The charging dock of a robot vacuum cleaner has a low base and, on it, an upper housing with the beacon electronics inside. Design that housing. Origin: middle of the base's front top edge; x toward the wall, z up.

- Base: 42 mm deep and 126 mm wide at the joint. A spigot 2 mm high stands on it, from x 2.4 to 39.7 and y ±60.7.
- Two posts at (12, ±52) end at z 27.5; 2.9 mm screws come up through them.
- Three infrared beams leave forward at about z 10, fanned up to 55 degrees to each side. Nothing inside should be seen.
- A 3 mm light pipe at (25, −17) shows on top. Wiring reaches z 29.
- Height: no more than 45 mm.
- The robot, 2.85 kg, may run into it at 0.29 m/s.
- It stands in a living room. 50,000 a year.

The beams need a wide window, and the eye should see only a black box. Polycarbonate that is dark but passes infrared answers both, so the whole cap is the window and needs no joint or lens. It is also tough enough for a bump of 0.12 J.

The wall is 2 mm throughout, which keeps the beams even. The cap is 39 mm high and leaves 8 mm above the wiring. Its front leans back by 1.8 mm and its rear forward by 0.8 mm, which is draft for the mould. The long top edges have a radius of 9 mm, the ends 3 mm.

It slips over the spigot with 0.3 to 0.4 mm of play. Two bosses come down from the ceiling to the posts and take the screws from below, so none shows. A third, short boss holds the light pipe, whose hole flares to 4.4 mm at the top.

The part in CadQuery (millimetres):

```python
"""Dock cap. The brief's origin is at (167, 0, 39.5) here; the axes point the same way."""

from math import radians, tan
import cadquery as cq

DRAFT = 0.6
FAR = 200
LEAN = tan(radians(DRAFT))

PILOT = 2.3
THIN = 2
DOCK_FRONT = 167
DOCK_BACK = 209
DOCK_HALF = 63
DOCK_SEAM = 39.5
DOCK_TOP = 78.5
CAP_R = 9
CAP_EDGE = 3
LAMP = (192, -17)
CAP_SCREWS = [(179, -52), (179, 52)]
CAP_TOWER = 67


def turned(profile, at=(0, 0)):
    """Revolves a profile (r, z) about an upright axis."""
    solid = cq.Workplane("XZ").polyline(profile).close().revolve(360, (0, 0), (0, 1))
    return solid.translate((*at, 0))


def boss(place, z0, z1, d, pilot=PILOT, depth=8.5):
    """Screw boss from z0 down to z1, where it is d across, and its pilot hole with a lead-in."""
    post = [(0, z1), (d / 2, z1), (d / 2 + (z0 - z1) * LEAN, z0), (0, z0)]
    r, taper, bottom = pilot / 2, depth / 2 * LEAN, z1 + depth
    hole = [(0, z1), (r + 0.35, z1), (r + taper, z1 + 0.35), (r - taper, bottom), (0, bottom)]
    return turned(post, place), turned(hole, place)


def skin(inset):
    corners = [
        (DOCK_FRONT + inset, DOCK_SEAM),
        (DOCK_BACK - inset, DOCK_SEAM),
        (DOCK_BACK - 0.8 - inset, DOCK_TOP - inset),
        (DOCK_FRONT + 1.8 + inset, DOCK_TOP - inset),
    ]
    body = (
        cq.Workplane("XZ")
        .polyline(corners)
        .close()
        .extrude(FAR / 2, both=True)
        .edges("|Y")
        .edges(">Z")
        .fillet(CAP_R - inset)
    )
    half, top = DOCK_HALF - inset, DOCK_TOP + 1
    lean = (top - DOCK_SEAM) * LEAN
    ends = (
        cq.Workplane("YZ")
        .polyline([(-half, DOCK_SEAM), (half, DOCK_SEAM), (half - lean, top), (lean - half, top)])
        .close()
        .extrude(2 * FAR)
    )
    return body.intersect(ends).faces("<Y or >Y").edges("not <Z").fillet(CAP_EDGE - inset)


def make_dock_cap():
    cap = skin(0).cut(skin(THIN))

    for place in CAP_SCREWS:
        post, hole = boss(place, DOCK_TOP - THIN, CAP_TOWER, 5.8, depth=9.7)
        cap = cap.union(post).cut(hole)

    z0, z1 = DOCK_TOP - THIN, DOCK_TOP - 5
    cap = cap.union(turned([(0, z1), (3 - (z0 - z1) * LEAN, z1), (3, z0), (0, z0)], LAMP))
    return cap.cut(
        turned([(0, DOCK_TOP - 5), (1.5, DOCK_TOP - 5), (1.5, DOCK_TOP - 0.7), (2.2, DOCK_TOP), (0, DOCK_TOP)], LAMP)
    )


result = make_dock_cap()
```
